In our grasp splint the thumb rests in a fixed metal trough and the fingers press an object against it. Design the trough's lining. The trough is 69 mm long. Across it, the skin side has a flat 4.6 mm wide, then rolls toward the thumb at 12 mm inside radius: 21° on the upper side, 55° on the lower. Beyond the lower roll come 6 mm of flat, beyond the upper one less than 1 mm.

Three flush rivet heads must be covered: two on the flat near the root, 8 mm apart, and one near the tip, 3 mm past the lower roll. The thumb is 20 mm thick and has no feeling. A stalled motor presses on it with 41 N near the tip. Sweat and food get on the lining, and clinics replace it. Yearly need: 150, one per splint.

The thickness comes from the thumb. Foam of 1.5 mm turns the trough's 12 mm radius into 10.5 mm, close round a thumb of 10 mm radius, so the load spreads over the curve instead of along a line. If half the length bears over 20 mm of width, 41 N is about 60 kPa on average. But the force acts about 10 mm from the pad's end, so the pressure rises toward the tip: spread as a wedge 30 mm long, it peaks at 2 × 41 / (30 × 20) N/mm², about 140 kPa. That is acceptable only for short grips, and the skin needs checking.

Closed-cell foam keeps sweat and food out. It is laser-cut flat and warmed over the trough's form, so it does not spring out of the rolls. The open trough does not hold it by shape: thin double-sided tape on the metal side does, and the clinic peels that off with the old pad.

The pad is about 67 mm long and ends just under 1 mm inside the trough's ends, which shields its edges from rubbing. On the lower side it runs 5.6 mm past the roll and so covers the rivet there. All corners are rounded, the largest to 17 mm toward the tip.

The part in FreeCAD (millimetres):

```python
"""Thumb pad, in its formed shape. x runs to the tip and y to the upper side, both from the rivet nearest the root.
The thumb's side of the flat is at z = 0; the side on the metal is at z = 1.5."""

import math
import FreeCAD as App
import Part
from FreeCAD import Vector

THIN_PAD_T = 1.5
POST_R, POST_UPPER, POST_LOWER = 12, (2.3, -21), (2.3, -55)  # land beside the rivets, and the roll beyond it


def outline(corners):
    """A face through rounded corners."""
    points = [Vector(x, y, 0) for x, y, _ in corners]
    arcs = []
    for i, (_, _, r) in enumerate(corners):
        corner = points[i]
        back = (points[i - 1] - corner).normalize()
        ahead = (points[(i + 1) % len(points)] - corner).normalize()
        half = back.getAngle(ahead) / 2
        reach = r / math.tan(half)
        middle = corner + (back + ahead).normalize() * (r / math.sin(half) - r)
        arcs.append((corner + back * reach, middle, corner + ahead * reach))
    edges = []
    for i, arc in enumerate(arcs):
        edges.append(Part.makeLine(arcs[i - 1][2], arc[0]))
        edges.append(Part.Arc(*arc).toShape())
    return Part.Face(Part.Wire(edges))


class Bend:
    """A downward bend that starts on the line through `at`, square to `heading`, and reaches `span` to each side. Its angle is negative.
    `after` carries the blank beyond it to its folded place."""

    def __init__(self, t, at, heading, angle, radius, span):
        self.t, self.angle, self.radius, self.span = t, angle, radius, span
        k = 0.38 if radius <= t else 0.43 if radius <= 3 * t else 0.5
        self.allowance = math.radians(abs(angle)) * (radius + k * t)
        self.frame = App.Placement(at, App.Rotation(Vector(0, 0, 1), heading))
        self.centre = -radius
        turn = App.Placement(Vector(0, 0, self.centre), App.Rotation(Vector(0, 1, 0), -angle))
        back = App.Placement(Vector(-self.allowance, 0, -self.centre), App.Rotation())
        self.after = self.frame * turn * back * self.frame.inverse()

    def past(self, along):
        """A point of the blank, measured from the end of the bend."""
        return self.frame.multVec(Vector(self.allowance + along, 0, 0))

    def zone(self):
        a, s = self.allowance, self.span
        corners = [(0, -s), (a, -s), (a, s), (0, s), (0, -s)]
        return Part.Face(Part.makePolygon([self.frame.multVec(Vector(u, v, 0)) for u, v in corners]))

    def wedge(self, wire):
        """The wire of the blank, carried straight through the curved sheet."""
        near, far = self.radius / 3, self.radius + 2 * self.t
        rays = App.Placement(Vector(0, 0, self.centre), App.Rotation(Vector(0, 1, 0), -self.angle / 2))
        flat = self.frame.inverse()

        def cast(p, reach):
            turn = math.radians(abs(self.angle)) * (p.x / self.allowance - 0.5)
            return rays.multVec(Vector(reach * math.tan(turn), p.y, reach))

        walls, rims = [], ([], [])
        for edge in wire.Edges:
            first, last = edge.FirstParameter, edge.LastParameter
            points = [edge.valueAt(first + (last - first) * k / 16) for k in range(17)]
            # neighbouring edges share their end points
            points[0], points[-1] = edge.firstVertex().Point, edge.lastVertex().Point
            points = [flat.multVec(p) for p in points]
            if abs(points[-1].x - points[0].x) < 1e-4:
                a, b = [(cast(points[0], reach), cast(points[-1], reach)) for reach in (near, far)]
                pair = [Part.makeLine(*a), Part.makeLine(*b)]
                walls.append(Part.Face(Part.makePolygon([a[0], a[1], b[1], b[0], a[0]])))
            else:
                pair = []
                for reach in (near, far):
                    curve = Part.BSplineCurve()
                    curve.interpolate(Points=[cast(p, reach) for p in points], Parameters=[float(k) for k in range(17)])
                    pair.append(curve.toShape())
                walls.append(Part.makeRuledSurface(*pair))
            for rim, curve in zip(rims, pair):
                rim.append(curve)
        ends = [Part.Face(Part.Wire(Part.sortEdges(rim)[0])) for rim in rims]
        return Part.makeSolid(Part.makeShell(walls + ends))

    def wrap(self, blank):
        """The part of the blank that lies in the bend, curved."""
        base, axis, length = Vector(0, -self.span - 1, self.centre), Vector(0, 1, 0), 2 * self.span + 2
        tube = Part.makeCylinder(self.radius + self.t, length, base, axis).cut(
            Part.makeCylinder(self.radius, length, base, axis))
        solids = []
        for face in blank.common(self.zone()).Faces:
            solids += tube.common(self.wedge(face.OuterWire)).Solids
        return [solid.transformed(self.frame.toMatrix()) for solid in solids]


def folded(blank, t, bends):
    """The blank, t thick, with its bends made."""
    solids = [solid for bend in bends for solid in bend.wrap(blank)]
    for face in blank.cut([bend.zone() for bend in bends]).Faces:
        solid = face.extrude(Vector(0, 0, t))
        for bend in bends:
            if bend.frame.inverse().multVec(face.CenterOfMass).x > bend.allowance:
                solid = solid.transformed(bend.after.toMatrix())
                break
        solids.append(solid)
    return solids[0].fuse(solids[1:], 1e-4).removeSplitter()


def post_bends(t, lining=0):
    """The upper and the lower bend. A lining of that thickness follows them on the skin side."""
    bends = []
    for heading, (straight, angle) in ((90, POST_UPPER), (-90, POST_LOWER)):
        at = Vector(30, math.copysign(straight, heading), 0)
        bends.append(Bend(t, at, heading, angle, POST_R - lining, 38))
    return bends


THUMB_PAD_BENDS = post_bends(THIN_PAD_T, THIN_PAD_T)


def thumb_pad_blank():
    upper, lower = THUMB_PAD_BENDS
    top, bottom = upper.past(0.3).y, lower.past(5.6).y
    return outline([(-3.8, top, 3), (-2.8, -5.6, 9), (4.6, bottom, 7), (61.4, bottom, 7), (65, -4, 9), (53.5, top - 0.8, 17)])


result = folded(thumb_pad_blank(), THIN_PAD_T, THUMB_PAD_BENDS)
Part.show(result)
```
